When a parent releases the highchair's seat, it slides along the front legs. Design the piece that ends that slide; one sits at each end of the travel on both legs, so 120,000 a year.

The leg is a flat oval tube, 35 × 25 mm. Its rear face has a 10 mm wide flat that runs into curves of 12.5 mm radius, with one 5 mm hole in the middle of the flat. Only the outside of the tube can be reached.

The arriving part is a collar round the leg. Its square end face starts 0.65 mm off the leg's rear surface and ends 3.8 mm off it. Half the weight of child and seat, about 100 N, can rest on the stop, and it may arrive with a knock. The stop must not turn on the leg.

A small block on the rear flat gives the collar a square shoulder to land on. It is 22 mm wide, 16 mm along the leg and 4 mm high, so it covers the full thickness of the collar's end. Less the gap and the rounded edge, nearly 3 mm of height meets the collar over most of the width: 100 N gives about 2 MPa.

One hole allows one fastener, a 4.8 mm blind rivet, and one rivet alone would let the block swivel. The underside is therefore hollowed 1.2 mm deep to the tube's shape, and its edges reach down round the curves.

The block is moulded in PA6-GF30 to take the knocks. It parts at the face on the leg and has no undercut. The outer edges are rounded by 0.5 mm and the corners by 2 mm.

CAD program (CadQuery, mm):

```python
"""Height stop. A square shoulder for the slider's collar to land on; it is hollowed to the leg, so that it cannot turn."""

import cadquery as cq

DRAFT = 1
TUBE_DEEP = 25
TUBE_WIDE = 35
BLIND_HOLE = 5
STOP_SIZE, STOP_SADDLE = (16, 22, 4), 1.2


def stop_saddle():
    return (
        cq.Workplane("YZ")
        .center(0, -TUBE_DEEP / 2)
        .slot2D(TUBE_WIDE, TUBE_DEEP)
        .extrude(50, both=True)
    )


long, wide, thick = STOP_SIZE
stop = (
    cq.Workplane("XY", origin=(0, 0, -STOP_SADDLE))
    .placeSketch(cq.Sketch().rect(long, wide).vertices().fillet(2))
    .extrude(thick + STOP_SADDLE, taper=DRAFT)
    .faces(">Z")
    .edges()
    .fillet(0.5)
    .cut(stop_saddle())
    .faces(">Z")
    .workplane(origin=(0, 0, 0))
    .hole(BLIND_HOLE)
)

result = stop
```
